Beside the feed levers of a benchtop mill-drill there has to be a small sign, whose legend about the feed is marked on afterwards. It goes on the flat, painted side of an iron casting, in a free field 65 mm wide and 50 mm high, bounded by the casting's front edge, a gearbox above and a locking lever behind. The legend needs 44 × 26 mm; hands and oily rags brush over the place, so nothing may catch them, and the yearly need is 3,000.

A plain blank does this: aluminium sheet 0.5 mm thick, 48 × 30 mm, with 1 mm corner radii. That leaves a 2 mm margin round the legend and fits well inside the free field.

I cut it by laser, since a simple outline at this number does not call for a press tool, and tumble it so that no edge catches a rag. The metal stays bare, ready for marking, and does not rust.

It is glued. The plate weighs 48 × 30 × 0.5 mm³ × 2.7 g/cm³ = 2 g and has 1,440 mm² to stick by, so screws or rivets would only take space from the legend and need holes in the casting.

The model, in CadQuery:

```python
"""Feed plate."""

import cadquery as cq

PLATE_T = 0.5
FEED_PLATE_SIZE = (48, 30)


def blank_plate(width, high):
    return (
        cq.Workplane("XY")
        .rect(width, high)
        .extrude(PLATE_T)
        .edges("|Z")
        .fillet(1)
    )


result = blank_plate(*FEED_PLATE_SIZE)
```
